- Joins a landing leg to the flat underside of a 25 kg drone.
- Datum: where the leg's axis meets that underside. The leg leans 20° from vertical, outward as it goes down.
- Leg: carbon tube, 20 mm outside, pushed in from below and replaceable with hand tools.
- Body: four M3 screws come down through it, 18 mm either side of the datum in the direction of lean and 8 mm either side across it. They reach 5 mm below the underside.
- A 5 g landing puts 307 N upward on the foot, 151 mm outboard of the datum: 46 N m.
- In flight the tank and battery hang from the four legs. Liquid and battery pull each leg down with 35 N, and the tank and landing gear add their own weight.
- Wet grass, mud and crop chemicals.
- 1,600 a year.

The landing moment tries to pull the inner screws out. About the far edge of a 46 mm long foot they have a 41 mm lever, and the landing force has 151 - 23 = 128 mm: 307 N x 128 mm / 41 mm = 960 N, or 480 N for each of two M3 screws. That is about 95 MPa in the screw.

I mill the socket from one piece of 6061-T6, so the 20° angle is cut in and no joint lies between foot and sleeve. The foot is 6 mm thick, with 4.2 mm fillets where it meets the sleeve.

The bore is blind and 36 mm deep. The tube's end pushes on solid metal when the drone lands, and the clamp needn't hold that thrust.

A 1 mm saw slit on the inner side, with two M3 cross screws and nuts, pinches the tube. Loosening them frees the leg. In flight their grip alone holds it up. For 100 N a leg, which allows for the tank's and gear's weight and a 2 g pull-up, the clamp must press each side of the tube with 250 N at a friction of 0.2. One M3 screw gives over 1,000 N.

The part in CadQuery (millimetres):

```python
"""Leg socket. The origin is the datum; z runs up the leg's axis, 20° from vertical, and x points outward."""

from math import cos, radians, sin, tan
import cadquery as cq

PITCH = {3: 0.5, 4: 0.7, 5: 0.8, 6: 1}
CLEAR = {3: 3.4, 4: 4.5, 5: 5.5}
LEAD_IN = 0.5
RUN_OUT = 1.5  # a blind hole is drilled this much deeper than its thread
BODY_Z = 434
GEAR_TUBE = 20
FOAM_D = 40
SKID_Z = FOAM_D / 2
LEG_TILT = 20
LEG_FROM = 10.5
LEG_TOP = (BODY_Z - SKID_Z) / cos(radians(LEG_TILT))
LEG_LENGTH = 420
LEG_FLOOR = LEG_FROM + LEG_LENGTH - LEG_TOP
LEG_SOCKET_W, LEG_SOCKET_LENGTH, LEG_SOCKET_LUG, LEG_SOCKET_FILLET = 26, 46, (20, -26), 4.2
LEG_FOOT, LEG_FOOT_T, LEG_FOOT_SCREWS, LEG_FOOT_THREAD = 46, 6, (18, 8), 7.5
LEG_PINCH_X, LEG_PINCH = -16.5, (-41.5, -32)
SAW_D, SAW_T, SAW_X, SAW_TO = 40, 1, -27, -38


def turned(x, y, angle):
    """The point (x, y) turned about the origin."""
    a = radians(angle)
    return x * cos(a) - y * sin(a), x * sin(a) + y * cos(a)


def four(x, y):
    return [(x, y), (-x, y), (-x, -y), (x, -y)]


def foot_point(along, down=0):
    """On a leg socket's flange, which lies level under the body."""
    return turned(along, -down, -LEG_TILT)


half, lug_x, lug_z = LEG_SOCKET_W / 2, -LEG_SOCKET_LUG[0], LEG_SOCKET_LUG[1]
under = lambda x: (x, -LEG_FOOT_T / cos(radians(LEG_TILT)) - x * tan(radians(LEG_TILT)))
corners = [under(half), under(-half), (-half, lug_z + 4)]
side = [
    (lug_x, -LEG_SOCKET_LENGTH),
    (half, -LEG_SOCKET_LENGTH),
    corners[0],
    foot_point(LEG_FOOT / 2, LEG_FOOT_T),
    foot_point(LEG_FOOT / 2),
    foot_point(-LEG_FOOT / 2),
    foot_point(-LEG_FOOT / 2, LEG_FOOT_T),
    corners[1],
    corners[2],
    (lug_x, lug_z - 3),
]
body = cq.Workplane("XZ").polyline(side).close().extrude(half, both=True)
body = body.newObject(
    [body.edges(cq.selectors.NearestToPointSelector((x, 0, z))).val() for x, z in corners]
).fillet(LEG_SOCKET_FILLET)

bore = (
    cq.Workplane("XY", origin=(0, 0, -LEG_SOCKET_LENGTH))
    .circle(GEAR_TUBE / 2)
    .extrude(LEG_SOCKET_LENGTH + LEG_FLOOR)
)
body = body.cut(bore).faces("<Z").edges("%CIRCLE").chamfer(LEAD_IN)

# the path of a slitting saw
saw = (
    cq.Workplane("XZ")
    .center(SAW_X, SAW_TO - SAW_D / 2)
    .slot2D(2 * SAW_D, SAW_D, 90)
    .extrude(SAW_T / 2, both=True)
)
pinch = (
    cq.Workplane("XZ")
    .pushPoints([(LEG_PINCH_X, z) for z in LEG_PINCH])
    .circle(CLEAR[3] / 2)
    .extrude(half, both=True)
)
body = body.cut(saw).cut(pinch)

(ux, uz), (dx, dz) = foot_point(1), foot_point(0, 1)
foot = cq.Plane(origin=(0, 0, 0), xDir=(ux, 0, uz), normal=(-dx, 0, -dz))
screws = cq.Workplane(foot).pushPoints(four(*LEG_FOOT_SCREWS))
drills = screws.circle((3 - PITCH[3]) / 2).extrude(-(LEG_FOOT_THREAD + RUN_OUT))
threads = (
    cq.Workplane(foot)
    .pushPoints(four(*LEG_FOOT_SCREWS))
    .circle(3 / 2)
    .extrude(-LEG_FOOT_THREAD)
)

result = body.cut(drills).cut(threads)
```
